A centrifuge's lid is a steel plate that stops fragments. It needs an outer cover that people grip, lean on and wipe. Positions in mm from the rotor axis (x right, y rearward) and up from the plate's underside.
- Plate: 317.6 wide, y −185.3 to 151.3, 3 thick, front corner radius 26.3. It has 5 mm holes at (±50, −155), (±146, −120), (±140, 15) and (±140, 135), reached from below, and an 18 mm hole on the axis, under the sight port.
- Hinge tongues: 51 wide, 3 thick, leave the plate's rear edge at x ±80.
- Sight port: a clear plug on the axis, standing on the plate. It is 26 across at its top, 34.5 up, with a 28.8 shoulder at 31.5; the cover must trap it.
- Housing below: 325 wide, rear face y 155.
- Load: 250 N upward at the front edge with the lid locked.
- 5 to 40 °C, 70% ethanol.
- 1,500 a year.

The plate stops fragments, except at its 18 mm hole on the axis. There only the port, held down by the cover, stands in their way, and whether the two hold is to be tested. Elsewhere the cover only has to give shape, a grip and a smooth face. It is injection moulded in ABS with 3 mm walls and 1.5° of draft. Its life under ethanol is to be tested.

The rim is 325 mm wide, flush with the housing, and leaves 0.7 mm round the plate. Two notches, 53 mm wide, let the hinge tongues out at the rear.

The port sets the height. The dome's top lies 34.5 mm up, flush with the plug, and its 26.3 mm hole is too small for the 28.8 mm shoulder. Round the dome the cover steps down to a raised shield and low wings.

Eight cored bosses stand on the plate for screws from below. If only the front two held a 250 N pull, each would take 250 x 344 / 310 / 2 = 139 N. Bending of the front edge is to be tested.

The model, in CadQuery:

```python
"""Lid shell. The rotor axis is at x = 0, y = 235, and the plate's underside at z = 276."""

from math import cos, radians, sin
import cadquery as cq

SIDES = (-1, 1)
HALF = 162.5
BACK = 390
WALL = 3
LID_Z, LID_FRONT, LID_CORNER = 276, 46, 30
LID_DRAFT = 1.5
ARMOUR = 3  # steel plate under the shell
WING_Z, SHIELD_Z, CROWN_Z, CROWN_R, DOME_R = 298, 305.5, 310.5, 52, 110
SHIELD_X, SHIELD_Y, SHIELD_FLANK, SHIELD_TIP = 167, 315, (540, -26), (40, -60)  # arcs: radius, angle
NOSE = [(45.5, 277, 11), (52.5, 293, 36), (69, 306.5, 64)]  # y, z, slope
PORT_D = 26
LID_SCREWS = [(s * x, y) for s in SIDES for x, y in ((50, 80), (146, 115), (140, 250), (140, 370))]
HINGE_X = 80
TONGUE_W = 51
AXIS_Y = 235


def turned(*points):
    """Body of revolution about z from (radius, z) corners."""
    return cq.Workplane("XZ").polyline(points).close().revolve(360, (0, 0, 0), (0, 1, 0))


def lid_outline(inset):
    return (
        cq.Sketch()
        .rect(2 * (HALF - inset), BACK - LID_FRONT - 2 * inset)
        .vertices("<Y")
        .fillet(LID_CORNER - inset)
        .reset()
        .vertices(">Y")
        .fillet(6 - inset)
        .reset()
    )


def lid_slab(inset, top, dome=None):
    slab = (
        cq.Workplane("XY", origin=(0, (LID_FRONT + BACK) / 2, LID_Z))
        .placeSketch(lid_outline(inset))
        .extrude(top - LID_Z - inset, taper=LID_DRAFT)
    )
    if dome is not None:
        slab = slab.union(dome)
    if top < CROWN_Z:
        walls = slab.faces().filter(lambda f: abs(f.normalAt().z) < 0.1)
        slab = walls.edges().filter(lambda e: e.Center().z > top - inset - 0.1).fillet(1 if inset else 2.5)
    return slab


def shield_path():
    """Plan curve of the shield's edge: a long flank, then a tight tip."""
    (flank_r, flank_a), (tip_r, tip_a) = SHIELD_FLANK, SHIELD_TIP

    def on_arc(x, y, radius, angle):
        return x + radius * cos(radians(angle)), y + radius * sin(radians(angle))

    flank = (SHIELD_X - flank_r, SHIELD_Y)
    tip = on_arc(*flank, flank_r - tip_r, flank_a)
    return (
        cq.Workplane("XY")
        .moveTo(SHIELD_X, SHIELD_Y)
        .threePointArc(on_arc(*flank, flank_r, flank_a / 2), on_arc(*flank, flank_r, flank_a))
        .threePointArc(on_arc(*tip, tip_r, flank_a + tip_a / 2), on_arc(*tip, tip_r, flank_a + tip_a))
        .wire()
    )


def lid_body(inset):
    """The lid as a solid: low wings, a raised shield, a dome that runs out to the rear, and a rounded nose."""
    top, crown = SHIELD_Z - inset, CROWN_Z - inset

    foot, low = SHIELD_X - 0.7 * inset, WING_Z - inset - 0.2
    corners = [(foot, low), (foot + 90, low), (foot + 90, crown), (foot - 15, crown), (foot - 15, top + 2), (foot - 4.5, top - 0.5)]
    step = (
        cq.Sketch()
        .polygon([*corners, corners[0]])
        .vertices(">>X[2]")
        .fillet(4 + inset)
        .reset()
        .vertices(">>X[1]")
        .fillet(6 - inset)
        .reset()
    )
    wing = cq.Workplane("XZ", origin=(0, SHIELD_Y, 0)).placeSketch(step).sweep(shield_path())

    section = (
        cq.Workplane("XZ", origin=(0, AXIS_Y, 0))
        .moveTo(DOME_R, top)
        .lineTo(0, top)
        .lineTo(0, crown)
        .lineTo(CROWN_R, crown)
        .sagittaArc((DOME_R, top), 0.6)
        .close()
    )
    rear = section.extrude(-(BACK - AXIS_Y))
    front = section.toPending().revolve(180, (0, 0, 0), (0, -1, 0))
    dome = front.union(rear).union(rear.mirror("YZ")).intersect(lid_slab(inset, CROWN_Z + 1))

    start, middle, end = [(y + inset * cos(radians(a)), z - inset * sin(radians(a))) for y, z, a in NOSE]
    nose = (
        cq.Workplane("YZ")
        .moveTo(*start)
        .threePointArc(middle, end)
        .lineTo(0, CROWN_Z)
        .close()
        .extrude(HALF, both=True)
    )
    return (
        lid_slab(inset, SHIELD_Z, dome)
        .cut(wing)
        .cut(wing.mirror("YZ"))
        .union(lid_slab(inset, WING_Z))
        .cut(nose)
    )


# bosses and ribs
room = lid_body(WALL)
boss = turned((1.75, 0), (4.2, 0), (4.5, 30), (1.45, 30))
for x, y in LID_SCREWS:
    room = room.cut(boss.translate((x, y, LID_Z + ARMOUR)))
for s in SIDES:
    rib = (
        cq.Workplane("YZ", origin=(0, AXIS_Y + s * 70, WING_Z))
        .polyline([(-0.7, 0), (0.7, 0), (0.95, 15), (-0.95, 15)])
        .close()
        .extrude(HALF, both=True)
    )
    room = room.cut(rib)

port = cq.Workplane("XY", origin=(0, AXIS_Y, CROWN_Z)).circle(PORT_D / 2 + 0.15).extrude(-WALL)
shell = lid_body(0).cut(room).cut(port)
for s in SIDES:
    hinge_notch = cq.Workplane("XY", origin=(s * HINGE_X - TONGUE_W / 2 - 1, BACK - 2 * WALL, LID_Z)).box(
        TONGUE_W + 2, 3 * WALL, ARMOUR + 0.5, centered=False
    )
    shell = shell.cut(hinge_notch)

result = shell
```
